An aircraft's speed controller, carrying 15 A for minutes on end, lies in a pocket 76 × 31 mm in the flat underside of a foam wing. This piece closes the pocket flush with the skin, lets outside air reach the controller and keeps grass and fingers off it. The controller, 44 × 22 mm, lies 3.5 mm below the skin, from 14 mm on one side of the pocket's long centreline to 8 mm on the other; a capacitor near that centreline comes within 2.5 mm. The foam can give a ledge up to 4 mm wide round the pocket. Wires cut through that ledge at both ends, in a trough 11 mm wide at one and a channel 6 mm wide at the other. It must come off for a repair. Sun, rain and hands that press on it are to be expected, on 10,000 pieces a year.

Air and stiffness pull against each other here. Five slots across the plate, 26.5 × 5.8 mm, open about 730 mm², and bars 7.3 mm wide between them keep the plate in one piece.

The plate is 82 × 36 mm and 1 mm thick, so it rests on 3 mm of foam at the ends, beside the wires, and 2.5 mm along the sides, where it is glued with contact glue that peels. The strips beyond the slots' ends need no rib, as over half their width lies on that foam.

The bars do need them. A bar spans 31 mm between the ledges. A fingertip of 20 N at its middle would bend a plain one 2.3 mm even if its ends were held fast, and 9 mm if they can tilt, but the capacitor lies only 1.5 mm under the plate. So each of the four bars has a rib along its middle, 1.1 mm thick, 3 mm high and 30 mm long, which ends just inside the pocket's walls. The same fingertip then bends a bar about 0.5 mm at 37 MPa, under ASA's yield of about 45 MPa. Without ribs the plate would have to be 2.7 mm thick to be as stiff, and over twice as heavy.

The ribs reach 4 mm below the skin, too deep for the pocket as it is. I ask the wing's designer to make it 2.5 mm deeper, so that the controller lies 6 mm below the skin and its capacitor 5 mm. The ribs then start 1 mm clear of the capacitor, and about 0.5 mm is left under the fingertip. Without the deeper pocket they meet the controller, and the cover doesn't close flush.

I choose ASA because it keeps its colour and toughness in the sun. The outside is flat, the ribs are in the core with 0.6° of draft and rounded roots, and one long side carries the gate at its middle. From there the melt runs through the bars to the far edge, which lies on foam. From an end it would enter each bar from both sides and leave a weak weld line at its middle, just where the fingertip strains it most.

The part in CadQuery (millimetres):

```python
"""ESC cover. Flush over the controller, with five cooling slots."""

import cadquery as cq

DRAFT = 0.6
GLUE = 0.1  # glue line
ROOT_R = 0.3  # inside corners of injection mouldings
COVER, COVER_T, COVER_R = (82, 36), 1, 2  # outline
COVER_RIB = (1.1, 30, 3)  # along the middle of each bar between the slots; it needs the pocket 13 deep
VENT, VENT_PITCH, VENTS = (26.5, 5.8), 13.1, 5

cover = (
    cq.Workplane("XY")
    .rect(*COVER)
    .extrude(-COVER_T)
    .edges("|Z")
    .fillet(COVER_R)
)
vents = (
    cq.Workplane("XY")
    .rarray(VENT_PITCH, 1, VENTS, 1)
    .slot2D(*VENT, angle=90)
    .extrude(-COVER_T)
)
ribs = (
    cq.Workplane("XY", origin=(0, 0, -COVER_T))
    .rarray(VENT_PITCH, 1, VENTS - 1, 1)
    .rect(*COVER_RIB[:2])
    .extrude(-COVER_RIB[2], taper=DRAFT)
)
cover = cover.cut(vents).union(ribs)

result = (
    cover.edges("|Y")
    .filter(lambda edge: abs(edge.Center().z + COVER_T) < GLUE)
    .filter(lambda edge: abs(edge.Length() - COVER_RIB[1]) < GLUE)
    .fillet(ROOT_R)
)
```
